The shaft carries the rotor of a motor that is itself the drive roller of a bicycle, turns at 3,100 rpm in spray and takes 190 N across the roller's middle, which is the datum for all that follows. Three 8 x 16 x 5 mm ball bearings lie at -30 to -25 mm, 12 to 17 mm and 28 to 33 mm, of which the first two must locate the shaft lengthwise with little float; an aluminium end bell is pressed on from 18.2 to 27.5 mm and brings in the load; and an angle sensor at 35.6 mm reads a 3 x 2 mm disc magnet set flush in the shaft's end at 33 mm. We need 300 a year.

The bearings fix the diameter at 8 mm. Bending is worst at the bell's face: if the outer bearing carried nothing, it would be 190 x 18.2 / 50.3 = 69 MPa, which 303 stainless stands. This steel resists the spray and is hardly magnetic, so it does not short-circuit the sensor magnet in its 3.05 mm pocket.

A collar 10 mm across and 1.2 mm thick fills the space between the second bearing and the bell, and is the stop for both. At the other end a groove, 7.6 mm across and 0.9 mm wide, takes a 0.8 mm circlip just outside the first bearing. Collar and clip leave 0.2 mm of float, so warming up does not clamp the bearings.

The shaft is turned on a centre and then ground on both sides of the collar, because bearings and bell need closer seats than turning gives. Both ends taper over 0.4 mm to start the parts.

The part in CadQuery (millimetres):

```python
"""Motor shaft."""

import cadquery as cq

B688 = (8, 16, 5)
BASE_X = (-30, 17)
BELL_X = (18.2, 23.5)
SHAFT_X = (-32.5, 33)
CIRCLIP_GROOVE = (7.6, 0.9)
COLLAR_D, CIRCLIP_X = 10, BASE_X[0] - 1  # collar and circlip locate the rotor on the first two bearings, whose outer faces are at BASE_X, with 0.2 of float
SENSOR_MAGNET = (3, 2)


def lathe_part(outside):
    """A turned piece from the (diameter, z) points of its outside, with z rising."""
    points = [(0, outside[0][1]), *((d / 2, z) for d, z in outside), (0, outside[-1][1])]
    return cq.Workplane("XZ").polyline(points).close().revolve(360, (0, 0), (0, 1))


MAGNET_SEAT_D = SENSOR_MAGNET[0] + 0.05
SHAFT_OUTSIDE = [(B688[0] - 0.8, SHAFT_X[0]), (B688[0], SHAFT_X[0] + 0.4), (B688[0], CIRCLIP_X), (CIRCLIP_GROOVE[0], CIRCLIP_X),
                 (CIRCLIP_GROOVE[0], CIRCLIP_X + CIRCLIP_GROOVE[1]), (B688[0], CIRCLIP_X + CIRCLIP_GROOVE[1]), (B688[0], BASE_X[1]), (COLLAR_D, BASE_X[1]),
                 (COLLAR_D, BELL_X[0]), (B688[0], BELL_X[0]), (B688[0], SHAFT_X[1] - 0.4), (B688[0] - 0.8, SHAFT_X[1])]

shaft = (
    lathe_part(SHAFT_OUTSIDE)
    .faces(">Z")
    .workplane(origin=(0, 0, SHAFT_X[1]))
    .hole(MAGNET_SEAT_D, SENSOR_MAGNET[1])
)

result = shaft
```
